Two identical triggers work the valves of a pipette controller, so we need 40,000 a year. Each slides 10 mm along its axis. Lengths are from the middle of its finger face, at rest.

- It runs in a 15.5 mm hole in the grip, whose front is about 13 mm behind the face.
- A 2 mm knurled steel stem comes in on the axis to 6 mm behind the face. The trigger drives it both ways.
- A return spring, 10.2 mm outside, pushes with 4.2 to 6.2 N. One trigger also holds an inner spring of 5.5 mm bore.
- Guide slots 4.6 mm wide lie on both sides, out to 9.3 mm or more from the axis.
- At 31.5 mm stand two fixed lugs, 4 mm wide and out to 7.5 mm from the axis. They must end the stroke under a 70 N push, sparing the stem.
- A 4.8 mm switch roller, centred 8.2 mm off the axis and 20.9 or 24.7 mm back, must be lifted.

The user must see which way each trigger moves the liquid.

Sparing the stem means the trigger itself must hit the lugs. Two ears at its inner end do so after 10 mm, close in line with the skirt wall, so that it is bent little. Each takes 35 N on about 5.5 mm², some 6 MPa, well within PP. The same ears run in the guide slots and keep the trigger from turning.

The body is a 15 mm cup, moulded in PP and cored out to a wall of about 2 mm. The return spring sits inside it, round a 5 mm boss that also centres the inner spring. The stem is pressed into the boss over 5.5 mm, in a 1.92 mm hole where the knurl bites.

The skirt's inner end is a cone, from 12.4 to 15 mm over 2.2 mm. It slides under the roller and lifts it gently.

The face is hollowed to a 22 mm radius for the finger. A moulded arrow, 0.3 mm deep at the middle of the face, shows the direction and cannot wear off like print.

The model, in build123d:

```python
"""Trigger. Along z. The cone at its inner end lifts a switch's roller; the two ears keep it upright and end its stroke."""

from build123d import *

DRAFT = 0.6
WALL = 2
TRIGGER_D, TRIGGER_L, FINGER_R = 15, 19.5, 22
RAMP_L, EAR_W, EAR_Y, EAR_T, BOSS_END = 2.2, 4, 9.3, 2, 11.5
TANG_D = 2
STEM_START = 6


def turned(*points, rounds=()):
    """A solid about z from corners (r, z); rounds are (corner's number, radius)."""
    with BuildPart() as part:
        with BuildSketch(Plane.XZ) as profile:
            Polygon(*points, align=None)
            for k, radius in rounds:
                fillet(profile.vertices().sort_by_distance((*points[k], 0))[0], radius)
        revolve(axis=Axis.Z)
    return part.part


def between_ear_flanks(top):
    with BuildPart() as slab:
        with BuildSketch(Plane.XY.offset(TRIGGER_L - RAMP_L - 1)):
            Rectangle(EAR_W + 0.1, 2 * EAR_Y + 8)
        extrude(amount=top - TRIGGER_L + RAMP_L + 1, taper=DRAFT)
    return slab.part


r = TRIGGER_D / 2
body = turned((0, -2), (r - 0.17, -2), (r, TRIGGER_L - RAMP_L), (r - 1.3, TRIGGER_L), (r - 1.8, TRIGGER_L), (r - 2, WALL), (2.5, WALL), (2.35, BOSS_END),
              (TANG_D / 2 - 0.04, BOSS_END), (TANG_D / 2 - 0.04, STEM_START), (0.6, STEM_START), (0.55, WALL), (0, WALL))
ears = turned((r - 1.5, TRIGGER_L - RAMP_L), (r, TRIGGER_L - RAMP_L), (r + 0.05, TRIGGER_L), (EAR_Y, TRIGGER_L), (EAR_Y, TRIGGER_L + EAR_T), (r - 1.4, TRIGGER_L + EAR_T))
with BuildPart() as trigger:
    add(body)
    with Locations(Pos(0, 0, -FINGER_R) * Rot(90, 0, 0)):
        Cylinder(FINGER_R, TRIGGER_D + 2, mode=Mode.SUBTRACT)
    fillet(trigger.faces().sort_by(Axis.Z)[0].edges(), 0.7)
    with BuildSketch(Plane.XY.offset(-2)):
        RegularPolygon(3.6, 3, rotation=180)
    extrude(amount=2.3, mode=Mode.SUBTRACT)  # the moulded arrow
    add(ears & between_ear_flanks(TRIGGER_L + 3))

result = trigger.part
```
